Laboratories watch cold molecular beams fluoresce in a small vacuum chamber. This is its vessel, to which everything else bolts. Datum: the centre, z up. Flanges follow ISO 3669 with inch bolts.

- CF160 faces at z = ±62.5: bolts 5/16-24 on a circle of 181, entering 8 mm. The top cover must turn in steps of 10° or finer.
- CF63 ports on ±x and ±y, faces 111.5 out; CF40 ports on the four diagonals; at least twelve CF16 ports. Covers are 114, 70 and 34 across.
- Every port axis true to the centre within 0.2°.
- An optics cage 161.8 across passes the top. In each ±y port, jaws of radius 36.5 with lips 1.7 thick pinch a 3 mm land, its inner face 103.5 out. 250 N may press down 74 from the centre.
- 1e-9 mbar, copper gaskets, 120 °C bake, little stray light.
- At most 15 kg; 50 a year.

A weld that pulls a 70 mm flange by 0.3 tilts its port 0.25°, and only 0.2° is allowed. So this is one piece of 316L, turned and five-axis milled from a forged ring. The ring's 160 bore saves about 20 kg of chips against a disc.

A drum 247 outside and 163 inside weighs 27 kg before its ports are cut. A hollow sphere, 247 outside and 203 inside, weighs about 16 at that stage. The ports bring it under 15, and every port flat cuts it squarely. CF40 faces at 118 leave about 4 between the CF40 and CF63 covers. Sixteen CF16 ports share out evenly: 15° beside each diagonal, 21° above and below the equator.

Under the main bolt holes, drilled 11.3, a bare sphere leaves only 10.3 at their inner edge. Two 30° cones in the cavity leave 19. Forty holes give 9° steps. The 163 bore clears the cage by 0.6 a side.

Grooves 2 wide form the jaws' land without blind holes inside the vacuum. The cavity is painted matt black.

CAD program (FreeCAD, mm):

```python
"""Body."""

import FreeCAD as App
import Part
from FreeCAD import Vector
from math import cos, radians, sin, sqrt, tan


class Thread:
    def __init__(self, d, pitch, core, clear):
        self.d, self.pitch, self.core, self.clear = d, pitch, core, clear


class ConFlat:
    def __init__(self, d, thick, circle, bolts, thread, wall, tip, gasket_bore):
        self.d, self.thick, self.circle, self.bolts = d, thick, circle, bolts
        self.thread, self.wall, self.tip, self.gasket_bore = thread, wall, tip, gasket_bore


class Port:
    def __init__(self, cf, reach, bore, holes, tapped, drilled, grooves, groove_w, groove_depth):
        self.cf, self.reach, self.bore = cf, reach, bore
        self.holes, self.tapped, self.drilled = holes, tapped, drilled
        self.grooves, self.groove_w, self.groove_depth = grooves, groove_w, groove_depth


UNF_5_16 = Thread(7.94, 1.058, 6.9, 8.4)  # 5/16-24
UNF_1_4 = Thread(6.35, 0.907, 5.5, 6.7)  # 1/4-28
UNC_8 = Thread(4.17, 0.794, 3.4, 4.4)  # 8-32
CF160 = ConFlat(203, 22, 181, 20, UNF_5_16, 171.4, 166.1, 152.6)
CF63 = ConFlat(114, 17.5, 92.2, 8, UNF_5_16, 82.5, 77.2, 63.7)
CF40 = ConFlat(70, 12.7, 58.7, 6, UNF_1_4, 48.3, 41.9, 39)
CF16 = ConFlat(34, 7.5, 27, 6, UNC_8, 21.4, 18.3, 16)
KNIFE_DEPTH, RECESS_DEPTH = 0.65, 1.2
KNIFE_SLOPE, KNIFE_STEEP = 20, 60  # air side and vacuum side, from the face
KNIFE_ROOT = 0.5  # flat between the air side and the recess wall
MARK_W = 1.2
DRILL_POINT, HOLE_CHAMFER = 118, 0.3
SPHERE_D, CAVITY_D, BODY_H = 247, 203, 125
NECK_L, NECK_SLOPE = 16, 30  # each main bore's length, and the cone that leads from it to the inner sphere
MAIN_MARK_D, MAIN_MARK_DEPTH = 202, 0.3  # fine groove in each main face, with flanks at 45 degrees
MAIN = Port(CF160, BODY_H / 2, 163, 40, 9.7, 11.3, (3, 4.8), 1, 0.5)
LARGE = Port(CF63, 111.5, 73, 8, 14.2, 16, (3, 8), 2, 1.2)
MEDIUM = Port(CF40, 118, 38.1, 6, 10, 12, (3, 8, 13), 2, 1.2)
SMALL = Port(CF16, 122.2, 16, 6, 6.5, 8.5, (), 0, 0)
SMALL_SPREAD, SMALL_TILT = 15, 21  # beside each diagonal; above and below the equator


def section(*points):
    """A closed outline of (radius, height) in the XZ plane."""
    corners = [Vector(r, 0, z) for r, z in points]
    return Part.Face(Part.makePolygon(corners + corners[:1]))


def revolve(outline):
    """The solid that a section sweeps about the Z axis."""
    solid = outline.revolve(Vector(0, 0, 0), Vector(0, 0, 1), 360)
    if solid.Volume < 0:
        solid.reverse()
    return solid


def knife_profile(cf):
    """A gasket recess with its knife edge, as (radius, depth below the face)."""
    wall, tip = cf.wall / 2, cf.tip / 2
    at_wall = KNIFE_DEPTH + (wall - KNIFE_ROOT - tip) * tan(radians(KNIFE_SLOPE))
    foot = tip - (RECESS_DEPTH - KNIFE_DEPTH) / tan(radians(KNIFE_STEEP))
    return [(0, 0), (wall, 0), (wall, at_wall), (wall - KNIFE_ROOT, at_wall), (tip, KNIFE_DEPTH), (foot, RECESS_DEPTH), (0, RECESS_DEPTH)]


def knife_recess(cf, face=0, way=1):
    """The section of that recess, sunk from the face along way."""
    return section(*[(r, face + way * depth) for r, depth in knife_profile(cf)])


def tapped_hole(thread, tapped, drilled, mouth=HOLE_CHAMFER):
    """The room of a blind tapped hole below z = 0."""
    major, core = thread.d / 2, thread.core / 2
    point = drilled + core / tan(radians(DRILL_POINT / 2))
    lead_in = [(major + mouth, 0), (major, -mouth)] if mouth else [(major, 0)]
    return revolve(section((0, 0), *lead_in, (major, -tapped), (core, -tapped), (core, -drilled), (0, -point)))


def port_room(port):
    """What a port takes out of the sphere: flat, recess, bore, grooves and bolt holes. The face is z = 0."""
    cf, bore, outer = port.cf, port.bore / 2, SPHERE_D / 2
    flat = Part.makeCylinder(sqrt(outer**2 - port.reach**2) + 1, outer - port.reach + 1)
    parts = [revolve(knife_recess(cf, way=-1))]
    parts.append(Part.makeCylinder(bore, port.reach / 3, Vector(0, 0, -port.reach / 3)))
    for depth in port.grooves:
        parts.append(Part.makeCylinder(bore + port.groove_depth, port.groove_w, Vector(0, 0, -depth - port.groove_w)))
    hole = tapped_hole(cf.thread, port.tapped, port.drilled)
    for i in range(port.holes):
        a = radians(i * 360 / port.holes)
        parts.append(hole.translated(Vector(cos(a), sin(a), 0) * (cf.circle / 2)))
    return flat.multiFuse(parts).removeSplitter()


def port_face(port, azimuth, elevation=0):
    """A side port's face about the chamber's centre: z outward, x level."""
    a, e = radians(azimuth), radians(elevation)
    outward = Vector(cos(a) * cos(e), sin(a) * cos(e), sin(e))
    level = Vector(-sin(a), cos(a), 0)
    return App.Placement(outward * port.reach, App.Rotation(level, outward.cross(level), outward, "ZXY"))


DIAGONALS = (45, 135, 225, 315)
MAIN_FACES = [
    App.Placement(Vector(0, 0, MAIN.reach), App.Rotation()),
    App.Placement(Vector(0, 0, -MAIN.reach), App.Rotation(Vector(1, 0, 0), 180)),
]
LARGE_FACES = [port_face(LARGE, azimuth) for azimuth in (0, 90, 180, 270)]
MEDIUM_FACES = [port_face(MEDIUM, azimuth) for azimuth in DIAGONALS]
SMALL_FACES = [port_face(SMALL, azimuth + side * SMALL_SPREAD, up * SMALL_TILT) for up in (1, -1) for azimuth in DIAGONALS for side in (-1, 1)]


def cone_height(radius):
    """How far the cavity's cones lie from the equator at that radius."""
    return MAIN.reach - NECK_L - (radius - MAIN.bore / 2) * tan(radians(NECK_SLOPE))


def cavity():
    """A sphere between two cones, which leave metal under the main faces' bolt holes."""
    rim = SPHERE_D / 2
    cones = revolve(section((0, -cone_height(0)), (rim, -cone_height(rim)), (rim, cone_height(rim)), (0, cone_height(0))))
    return cones.common(Part.makeSphere(CAVITY_D / 2))


body = Part.makeSphere(SPHERE_D / 2).cut(cavity())
for port, faces in ((MAIN, MAIN_FACES), (LARGE, LARGE_FACES), (MEDIUM, MEDIUM_FACES), (SMALL, SMALL_FACES)):
    room = port_room(port)
    body = body.cut([room.transformed(face.toMatrix()) for face in faces])
inner, outer = (MAIN_MARK_D - MARK_W) / 2, (MAIN_MARK_D + MARK_W) / 2
for up in (1, -1):
    face, floor = up * MAIN.reach, up * (MAIN.reach - MAIN_MARK_DEPTH)
    mark = section((inner, face), (outer, face), (outer - MAIN_MARK_DEPTH, floor), (inner + MAIN_MARK_DEPTH, floor))
    body = body.cut(revolve(mark))

result = body.removeSplitter()
Part.show(result)
```
